The right half of a toy dog's gear housing, 100,000 a year, meets its left half at x = 0; positions are y/z in mm, y backward and z up from the floor under the front leg, x outward. It holds 2 mm gear pins at 29.9/81.3, 21.8/88.1 and 12.3/83.7, a 3 mm neck pin at 4/127, on which a neck 8 mm long and 20 mm wide nods and rises through the top, an 8 mm crank hub at 0/94, x 13 to 21.5, a motor 25 long, 20.1 high and 15.1 wide from 44.9/81.3, with round ends of 6.15 mm in front and 10 mm behind, and a 4.4 mm upright tail shaft at y 108; outside sit a circuit board at x 16, screwed at 26/104 and 78/91, and a body shell's 8.1 mm bosses at −17/84, 34/119 and 97/97. Below, a battery box reaches up to z 65.3 from y 16.4 to 75.6. The front leg's 5.25 mm slot slides at 0/70, x 34 to 38, and the hind leg's 13 mm bore turns at 92/70, x 22 to 34, with 70 N sideways 70 mm below.

Everything that turns lies across or along the joint, so an open tray lets it all be laid in from one side. I mould it in ABS with 1.6 mm walls.

The pin holes are 0.03 mm tight, so this half keeps the pins upright while the gears go on. Half-round seats and ribs cradle the motor, and a window clears its terminals.

The hind leg sets the strength: 70 N × 70 mm = 4.9 N m. Its post is 13 mm outside and 9.4 mm inside at the root, so the stress is 4,900/157 = 31 MPa, below the 40 MPa or so at which ABS yields. Ribs inside lead this load to the rim. The front post is 9 mm with a gusset fore and aft. Both end in 5 mm spigots slightly longer than a leg is thick, so that a screw can't clamp the leg.

The crank runs in an 8.1 mm bore in a long boss. Five deep wells let 8 mm screws reach the other half.

CAD program (build123d, mm):

```python
"""Right gearbox half. X and Y here are the brief's y and z. The brief's x, outward, is +Z in the functions, and -Z in the finished part, which is mirrored at the end."""

import math
from build123d import *

PLUSH = 1.5
BELLY_Z = 47
TRACK = 36  # from the middle to each leg
HIP_Y, HIP_Z = 92, 70
WALL, DRAFT, PLAY = 1.6, 1, 0.25
SHUT_OFF = 3  # the lean of an opening's edge, where steel shuts on steel
ROOT_R = 0.5
PILOT_D = 1.85
CLEAR_D = 2.6
WELL_D = 5.2
BOSS_D = 5
SCREW_LONG = 8
JOURNAL_D, POST_D, HIP_POST_D, RIB, GUSSET = 5, 9, 13, 1.4, (22, 27)


def polar(origin, length, angle):
    return origin[0] + length * math.cos(math.radians(angle)), origin[1] + length * math.sin(math.radians(angle))


def bearing(a, b):
    return math.degrees(math.atan2(b[1] - a[1], b[0] - a[0]))


MODULE = 0.5
OUTPUT_MODULE = 0.7  # the last stage has coarser teeth: its contact ratio is still 1.15 with all play of its bearings taken up
PINION_TEETH = 10
WHEEL_TEETH = 32
OUTPUT_TEETH = 36
CROWN_ROOT_X = -2.8
WHEEL_THICK = 2.8
CROWN_PINION_LONG = 4.4
PINION_LONG = 6.4
CROWN_BACK_X = CROWN_ROOT_X - WALL
SECOND_X = -7.7
THIRD_X = -4.2
GEAR_PIN_D = 2
GEAR_PIN_LONG = 24
GEAR_HUB_END = 6
THRUST_DS = (4.4, 3.9)
GUIDE, HIP = (0, HIP_Z), (HIP_Y, HIP_Z)
CRANK_RISE = 24
CRANK = polar(GUIDE, CRANK_RISE, 90)
STAGE = MODULE * (PINION_TEETH + WHEEL_TEETH) / 2
THIRD = polar(CRANK, OUTPUT_MODULE * (PINION_TEETH + OUTPUT_TEETH) / 2, -40)
SECOND = polar(THIRD, STAGE, 25)
CROWN = polar(SECOND, STAGE, -40)
MOTOR_LONG = 25
MOTOR_D = 20.1
MOTOR_FLATS = 15.1
MOTOR_SHAFT_OUT = 10
MOTOR_NOSE = (6.15, 1.7)
MOTOR_TAIL = (10, 2.3)
MOTOR_Y, MOTOR_Z = CROWN[0] + 5 + MOTOR_SHAFT_OUT, CROWN[1]
CRANK_HUB_D = 8
CRANK_X = 21.5
CRANK_THICK = 3
LEG_THICK = 4
LEG_IN, LEG_OUT = TRACK - LEG_THICK / 2, TRACK + LEG_THICK / 2
ROCKER, NECK_PIVOT = (17, 114), (4, 127)
ROCKER_NOD = 7.5
ROCKER_HUB, ROCKER_STEP, ROCKER_JOURNAL_D, ROCKER_PAD_D = 8, 1.5, 7.5, 16
PIN_D = 3
NECK_PIN_LONG = 28
STAFF_Y = 108
STAFF_D = 4.4
TAIL_ARM = (STAFF_Y, 83)
TAIL_FIN = 4
CASE_HALF, CASE_FOOT_Z, CASE_REAR_TOP_Z, CASE_CORNER, CASE_EDGE = 12, 62, 104, 3, 0.5
CASE_IN = CASE_HALF - WALL
CASE_SCREWS = [(-16.5, 101.5), (21, 72.5), (56, 106), (80, 78), (116, 95)]
WIRE_EYE, WIRE_EYE_D, WIRE_EYE_LONG = (73, 114), 3.8, 3  # an open eye on the left half gathers the wires that cross the gearbox
SHELL_SCREWS = [(-17, 84), (34, 119), (97, 97)]
SHELL_BOSS_D, SHELL_PLAYS, COLLAR = 8.1, (0.5, 0.1, 0.5), 1.2  # the middle collar locates a shell's boss, and the outer two leave room for shrinkage
PIN_FIT, PIN_ROOM, PIN_SLOT = 0.02, 0.16, 0.5
BOARD_AT = (52, 91)
BOARD_STAND = 4
BOARD_HOLES = [(26, 13), (-26, 0)]
WIRE_D = 1
BAY_Y, BAY = 46, (45.6, 56, 15.2)
BOX_Z = BELLY_Z + PLUSH
BOX_TOP = BOX_Z + BAY[2] + WALL
BAY_FRONT, BAY_REAR = BAY_Y - BAY[1] / 2, BAY_Y + BAY[1] / 2
CASE_OUTLINE = [(-24, 70), (-13, CASE_FOOT_Z), (10, CASE_FOOT_Z), (BAY_FRONT - 2, BOX_TOP + 0.1), (BAY_REAR + 2, BOX_TOP + 0.1), (82, CASE_FOOT_Z), (116, CASE_FOOT_Z),
                (120, 70), (120, CASE_REAR_TOP_Z), (92, CASE_REAR_TOP_Z), (40, 125), (21, 125), (11, 136), (-7, 136), (-9, 114), (-24, 105)]
REACH = 100


def boss(at, d, z0, z1, plane=Plane.XY, draft=DRAFT / 2):
    """A round boss or cored hole, d across at z0 and drafted toward z1."""
    foot, high = Plane(plane.from_local_coords((*at, z0)), plane.x_dir, plane.z_dir * math.copysign(1, z1 - z0)), abs(z1 - z0)
    return Solid.make_cone(d / 2, d / 2 - high * math.tan(math.radians(draft)), high, foot) if draft else Solid.make_cylinder(d / 2, high, foot)


def seat(at, d, z0, z1, plane=Plane.XY):
    """A pin, or a short seat, which has no draft."""
    return boss(at, d, z0, z1, plane, 0)


def bore(at, d, z0, z1, plane=Plane.XY):
    """A hole that is d across at z0, and widens toward its mouth at z1."""
    return boss(at, d, z0, z1, plane, -DRAFT / 2)


def pilot(at, mouth, floor, plane=Plane.XY):
    """The hole in which a screw forms its thread."""
    return boss(at, PILOT_D + 0.05, mouth, floor, plane)


def rib(xs, ys, z0, z1, plane=Plane.XY, draft=DRAFT / 2):
    """A rib or pocket between two xs and two ys at z0, drafted toward z1."""
    (x0, x1), (y0, y1), way, lean = sorted(xs), sorted(ys), math.copysign(1, z1 - z0), abs(z1 - z0) * math.tan(math.radians(draft))
    foot = Plane(plane.from_local_coords((x0, y1 if way > 0 else y0, z0)), plane.x_dir, plane.y_dir * -way)
    return Solid.make_wedge(x1 - x0, abs(z1 - z0), y1 - y0, lean, lean, x1 - x0 - lean, y1 - y0 - lean, foot)


def opening(xs, ys, z0, z1, plane=Plane.XY):
    """An opening whose edges lean, since the mould's halves shut on each other there. It has its size at z1, and widens toward the parting at z0."""
    more = abs(z1 - z0) * math.tan(math.radians(SHUT_OFF))
    return rib(*((min(ends) - more, max(ends) + more) for ends in (xs, ys)), z0, z1, plane, SHUT_OFF)


def lead_in(at, d, z, way, plane=Plane.XY, size=0.3):
    """The chamfer at the mouth z of a hole that runs on toward `way`."""
    return boss(at, d + 2 * size, z, z + way * (size + 0.01), plane, 45)


def level(part, z):
    """The flat faces of a part at a height."""
    return part.faces().filter_by(Plane.XY).filter_by_position(Axis.Z, *about(z, 0.01))


def roots(faces):
    """The edges along which bosses and ribs stand on some faces."""
    return [edge for face in faces for wire in face.inner_wires() for edge in wire.edges()]


def about(middle, half):
    return middle - half, middle + half


def case_outline(less=0):
    with BuildSketch() as outline:
        Polygon(*CASE_OUTLINE, align=None)
        fillet(outline.vertices(), CASE_CORNER)
        if less:
            offset(amount=-less)
    return outline.sketch


def case_room(less, fittings=()):
    """The hollow of a gearbox half, inside a wall of that thickness and between the ribs and bosses on its floor, whose roots are rounded."""
    with BuildPart() as room:
        add(Solid.extrude_taper(case_outline(less).face(), (0, 0, CASE_HALF - less), DRAFT / 2))
        if fittings:
            add(fittings, mode=Mode.SUBTRACT)
        fillet(room.edges().group_by(Axis.Z)[-1], CASE_EDGE)
    return room.part


def case_posts(left):
    """The posts for the legs and the rocker: where, how thick, and how far out their shoulder and their end stand."""
    legs = [(at, d, LEG_IN - PLAY, LEG_OUT + PLAY) for at, d in ((GUIDE, POST_D), (HIP, HIP_POST_D))]
    return legs + [(ROCKER, ROCKER_JOURNAL_D, CRANK_X - ROCKER_STEP - PLAY, CRANK_X + CRANK_THICK + PLAY)] * left


def post_ribs():
    """Ribs inside that lead the legs' loads from their posts to the rim."""
    guide, hip = (POST_D - RIB) / 2, (HIP_POST_D - RIB) / 2
    spans = [((-REACH, CASE_SCREWS[1][0]), about(HIP_Z + guide, RIB / 2)), *((about(y, RIB / 2), (0, HIP_Z + guide)) for y in about(GUIDE[0], guide)),
             (about(HIP_Y, 11), about(HIP_Z + hip, RIB / 2)), *((about(y, RIB / 2), (0, 2 * REACH)) for y in about(HIP_Y, hip))]
    return [rib(ys, zs, CASE_IN + 0.3, 1) for ys, zs in spans]


def guide_gusset():
    """It stays the guide's post fore and aft."""
    long, out = GUSSET
    foot = Plane((GUIDE[0] - long / 2, HIP_Z + WALL / 2, CASE_HALF), (1, 0, 0), (0, -1, 0))
    return Solid.make_wedge(long, out - CASE_HALF, WALL, (long - POST_D) / 2 + 0.5, 0.15, (long + POST_D) / 2 - 0.5, WALL - 0.15, foot)


def case_windows(left):
    """Openings in the side wall, and the notch in the rim through which the neck rises."""
    neck = opening((NECK_PIVOT[0] - 8.6, NECK_PIVOT[0] + 4.6), (NECK_PIVOT[1] + 5, NECK_PIVOT[1] + 12), 0, CASE_IN)
    if left:
        nod = Plane(Location(polar(ROCKER, ROCKER_NOD, bearing(NECK_PIVOT, ROCKER)), (0, 0, bearing(NECK_PIVOT, ROCKER))))
        return [neck, rib(about(0, 2.4), about(0, 5), CASE_IN - 0.5, CASE_HALF + 2, nod), rib((STAFF_Y - 8.8, STAFF_Y + 6.5), about(TAIL_ARM[1], TAIL_FIN + 0.5), CASE_IN - 0.5, CASE_HALF + 0.5)]
    return [neck, rib((MOTOR_Y + MOTOR_LONG - 7, MOTOR_Y + MOTOR_LONG - 0.2), about(MOTOR_Z, 5.5), CASE_IN - 0.5, CASE_HALF + 0.5)]


def pin_socket(at, d, floor, mouth):
    """The left half's blind hole for a pin that is pressed into the right half."""
    if at != NECK_PIVOT:
        return bore(at, d + (PIN_FIT if at == THIRD else PIN_ROOM), floor, mouth)
    with BuildPart() as slot:
        with BuildSketch(Plane.XY.offset(floor)):
            with Locations(at):
                SlotCenterToCenter(PIN_SLOT, d + PIN_FIT, bearing(THIRD, at))
        extrude(amount=mouth - floor, taper=-DRAFT / 2)
    return slot.part


def case_half(left):
    """A gearbox half, open toward -Z. The left one has the screws' bosses, and the right one their wells and the board's posts."""
    wall = CASE_IN + 0.3
    hub_ends = ((CROWN, GEAR_HUB_END, CROWN_PINION_LONG - CROWN_BACK_X), (SECOND, SECOND_X + WHEEL_THICK + PINION_LONG, -SECOND_X), (THIRD, THIRD_X + WHEEL_THICK + PINION_LONG, -THIRD_X))
    thrust = [(at, ends[not left] + 0.15) for at, *ends in hub_ends]
    pins = [(at, GEAR_PIN_D, z, GEAR_PIN_LONG / 2) for at, z in thrust] + [(NECK_PIVOT, PIN_D, CASE_IN, NECK_PIN_LONG / 2)]
    board_posts = [] if left else [(BOARD_AT[0] - x, BOARD_AT[1] + y) for x, y in BOARD_HOLES]
    along = Plane((0, MOTOR_Z, 0), x_dir=(0, 1, 0), z_dir=(1, 0, 0))
    up = Plane((STAFF_Y, 0, 0), x_dir=(1, 0, 0), z_dir=(0, 1, 0))
    # inside: ribs, thrust bosses, the motor's cradle, screw bosses
    inside = post_ribs() + [boss(at, THRUST_DS[at == THIRD and not left], wall, z) for at, z in thrust]
    inside += [rib(ys, about(MOTOR_Z, MOTOR_D / 2 + 1), wall, 0) for ys in ((MOTOR_Y - WALL, MOTOR_Y), (MOTOR_Y + MOTOR_LONG, MOTOR_Y + MOTOR_LONG + WALL))]
    inside += [rib(about(MOTOR_Y + y, 0.6), about(MOTOR_Z, 6), wall, MOTOR_FLATS / 2) for y in (5, 15)]
    inside += [boss(at, BOSS_D + 0.2 if left else WELL_D + 2.6, wall, 0) for at in CASE_SCREWS]
    inside += [boss(at, BOSS_D, wall, CASE_HALF - SCREW_LONG) for at in SHELL_SCREWS] + [boss(at, BOSS_D, wall, CASE_IN - 1) for at in board_posts]
    with BuildPart() as case:
        add(case_room(0))
        add(case_room(WALL, inside), mode=Mode.SUBTRACT)
        # outside: crank bearing, posts, sockets of the pins, collars for the body shells
        add([boss(CRANK, CRANK_HUB_D + 4, wall, CRANK_X - PLAY)] + [boss(at, d + 3, wall, end + WALL) for at, d, _, end in pins]
            + [boss(at, BOSS_D + 0.4, wall, CASE_HALF + BOARD_STAND) for at in board_posts] + [boss(at, d, wall, shoulder) for at, d, shoulder, _ in case_posts(left)])
        add([guide_gusset()] + [boss(ROCKER, ROCKER_PAD_D, wall, CRANK_X - ROCKER_HUB - PLAY)] * left)
        fillet(roots(level(case.part, CASE_HALF)), ROOT_R)
        add([boss(at, SHELL_BOSS_D + play + 2 * COLLAR, CASE_HALF, CASE_HALF + COLLAR) - seat(at, SHELL_BOSS_D + play, CASE_HALF, CASE_HALF + 2) for at, play in zip(SHELL_SCREWS, SHELL_PLAYS)])
        if left:
            add(seat(WIRE_EYE, WIRE_EYE_D + 3, 0, WIRE_EYE_LONG) - seat(WIRE_EYE, WIRE_EYE_D, 0, WIRE_EYE_LONG)
                - rib(about(WIRE_EYE[0], WIRE_D / 2), (WIRE_EYE[1], WIRE_EYE[1] + WIRE_EYE_D), 0, WIRE_EYE_LONG, draft=0))
        for at, d, shoulder, end in case_posts(left):
            add([boss(at, JOURNAL_D + 0.05, shoulder, end - 0.3), boss(at, JOURNAL_D - 0.1, end - 0.3, end, draft=45)])
            add([pilot(at, end, end - SCREW_LONG - 1), boss(at, d - 3.6, CASE_IN, end - SCREW_LONG - 2.2)], mode=Mode.SUBTRACT)
        add(boss(HIP, HIP_POST_D - 3.8, CASE_IN, LEG_IN - PLAY - WALL) - boss(HIP, BOSS_D, LEG_IN, CASE_IN), mode=Mode.SUBTRACT)
        # bores and holes
        add([bore(CRANK, CRANK_HUB_D + 0.1, CASE_IN, CRANK_X), lead_in(CRANK, CRANK_HUB_D + 0.3, CRANK_X - PLAY, -1)]
            + [pin_socket(at, d, end + 0.2, z) if left else seat(at, d - 0.03, z, end) for at, d, z, end in pins]
            + [pilot(at, CASE_HALF, CASE_HALF - SCREW_LONG + 1) for at in SHELL_SCREWS]
            + [pilot(at, CASE_HALF + BOARD_STAND, CASE_IN) for at in board_posts], mode=Mode.SUBTRACT)
        for at in CASE_SCREWS:
            add([pilot(at, 0, CASE_IN)] if left else [boss(at, WELL_D + 0.2, CASE_HALF, WALL), seat(at, CLEAR_D, 0, WALL)], mode=Mode.SUBTRACT)
        add([seat((0, 0), MOTOR_NOSE[0], MOTOR_Y - 2, MOTOR_Y + 1, along), seat((0, 0), MOTOR_TAIL[0], MOTOR_Y + MOTOR_LONG - 1, MOTOR_Y + MOTOR_LONG + 2, along),
             seat((0, 0), STAFF_D + PLAY, CASE_FOOT_Z - 1, CASE_REAR_TOP_Z + 1, up), *case_windows(left)], mode=Mode.SUBTRACT)
    return case.part


piece = case_half(False)
plane = Plane.XY

with BuildPart() as other:
    add(piece.mirror(plane))

result = other.part
```
